This part closes one side of a belt drive's housing and carries the end of the drive shaft. People can reach this side, so the shaft must not show.

Use the shaft's axis and the housing's side face as datums. The housing has a 42 mm bore on the axis and M6 threads at ±24 mm across and ±27 mm up and down. Its face reaches 41 mm to each side, 40 up and 46 down. The shaft runs in a 6001 ball bearing, 12 x 28 x 8, which lies from 4 mm inside the housing's face to 4 mm outside it. The shaft ends flush with the bearing's outer side. The bearing takes up to 350 N from the belts, and its inner ring, 17 mm across, turns at up to 1,200 rpm. The bearing's outer ring needs an end stop. Yearly need: 500.

The bearing's place has to follow the housing's bore, so I centre the plate with a spigot, 41.94 in the 42 bore and 4 mm long. The 28 mm seat is bored 8 deep from the spigot's end. Half of it lies in the spigot and half in the plate, which puts the bearing where the shaft wants it. Spigot and seat are milled in the same set-up, so they share one centre.

The floor of the seat stops the outer ring. A recess of 22 mm diameter, 1 mm deeper, keeps the floor off the turning inner ring and the shaft's end. With the plate 10 thick, 5 mm of solid metal still covers the shaft.

The outline is 70 x 78, inside the housing's face on every side. Four M6 heads are sunk 6.5 deep, so nothing stands out. It is milled from 6061-T6 flat bar and anodised, with a 1 mm chamfer round the outside.

The model, in OpenSCAD:

```openscad
// Side plate.

$fn = 96;

EDGE = 1;  // chamfer on the plates
SMALL_BORE = 42;
SIDE_W = 70;
SIDE_H = 78;
SIDE_T = 10;
SIDE_SPIGOT = 4;
CORNER = 2;
SIDE_SCREWS = [for (a = [-1, 1], b = [-1, 1]) [a * 24, b * 27]];
BEARING_6001 = [12, 17.1, 28, 8];  // bore, inner ring, outside, width
RING_RELIEF_D = 22;
RING_RELIEF = 1;
SPIGOT_SLIP = 0.06;
SCREW_6 = [6.6, 11, 6.5];  // clearance hole, counterbore, counterbore depth
eps = 0.01;

// A rectangle with chamfered corners.
module plate(w, h, corner) {
    x = w / 2;
    y = h / 2;
    polygon([
        [x, -y + corner], [x, y - corner],
        [x - corner, y], [-x + corner, y],
        [-x, y - corner], [-x, -y + corner],
        [-x + corner, -y], [x - corner, -y]
    ]);
}

module side_outline() {
    plate(SIDE_W, SIDE_H, CORNER);
}

module side_body() {
    hull() {
        linear_extrude(SIDE_T - EDGE) side_outline();
        translate([0, 0, SIDE_T - eps])
            linear_extrude(eps) offset(delta = -EDGE) side_outline();
    }
    translate([0, 0, -SIDE_SPIGOT])
        cylinder(d = SMALL_BORE - SPIGOT_SLIP, h = SIDE_SPIGOT + eps);
}

// A screw hole through the plate, counterbored from the top.
module counterbored(screw) {
    translate([0, 0, -eps])
        cylinder(d = screw[0], h = SIDE_T + 2 * eps);
    translate([0, 0, SIDE_T - screw[2]])
        cylinder(d = screw[1], h = screw[2] + eps);
}

outside = BEARING_6001[2];
wide = BEARING_6001[3];

difference() {
    side_body();
    translate([0, 0, -SIDE_SPIGOT - eps]) {
        cylinder(d = outside, h = wide + eps);  // housing seat 6001
        cylinder(d = RING_RELIEF_D, h = wide + RING_RELIEF + eps);
    }
    for (p = SIDE_SCREWS)
        translate(p) counterbored(SCREW_6);
}
```
